Our gripper has two M3 air ports in one end face. When air is supplied another way, both must be shut, and customers must be able to open them again with ordinary hand tools.

The ports are threaded 3.5 mm deep in aluminium and their centres are 6.8 mm apart, so two neighbouring plugs have to clear each other at any angle. A polyamide washer, 3 x 5.3 x 0.5 mm, seals against the end face. Pressure is 8 bar at most, indoors. Two per gripper, 4,000 a year.

The pressure is no problem: 8 bar on a 3 mm port pushes with 0.8 x 7.1 = 5.7 N. What matters is a flat seat for the washer and a head that tools can grip.

I turn the plug from 5 mm hexagon bar in free-cutting brass C360, so the flats come with the stock, and plate it with nickel. Across its corners the head measures 5.8 mm, which leaves 1 mm between neighbours however they stop. The head is 2.5 mm high. A slot 1 mm wide and 0.9 deep also takes a screwdriver where a spanner won't reach.

The shank is 3.2 mm long. With the washer under the head it goes 2.7 mm into the port, so it never bottoms before the washer is squeezed. A relief 2.3 mm in diameter under the head lets the thread end cleanly and the head pull down flat.

The part in build123d (millimetres):

```python
"""Port plug."""

import math
from build123d import *

M3 = 3
PLUG_AF, PLUG_HEAD_H, PLUG_CROWN = 5, 2.5, 30
PLUG_SHANK = 3.2
PLUG_SLOT_W, PLUG_SLOT_H = 1, 0.9
PLUG_NECK_D, PLUG_NECK_L = 2.3, 0.8  # thread relief
ON_FLOOR = (Align.CENTER, Align.CENTER, Align.MIN)

corner = PLUG_AF / math.sqrt(3)
crown = (corner - PLUG_AF / 2) * math.tan(math.radians(PLUG_CROWN))
tip = (M3 - PLUG_NECK_D) / 2
with BuildPart() as plug:
    with BuildSketch(Plane.XZ):
        Polygon((0, -PLUG_SHANK), (PLUG_NECK_D / 2, -PLUG_SHANK), (M3 / 2, tip - PLUG_SHANK), (M3 / 2, -PLUG_NECK_L), (PLUG_NECK_D / 2, -PLUG_NECK_L),
                (PLUG_NECK_D / 2, 0), (PLUG_AF / 2, 0), (corner, crown), (corner, PLUG_HEAD_H - crown), (PLUG_AF / 2, PLUG_HEAD_H), (0, PLUG_HEAD_H), align=None)
    revolve(axis=Axis.Z)
    with BuildSketch():
        RegularPolygon(PLUG_AF / 2, 6, major_radius=False)
    extrude(amount=PLUG_HEAD_H + PLUG_SHANK, both=True, mode=Mode.INTERSECT)
    with Locations((0, 0, PLUG_HEAD_H - PLUG_SLOT_H)):
        Box(PLUG_SLOT_W, 2 * PLUG_AF, PLUG_SLOT_H, align=ON_FLOOR, mode=Mode.SUBTRACT)

result = plug.part
```
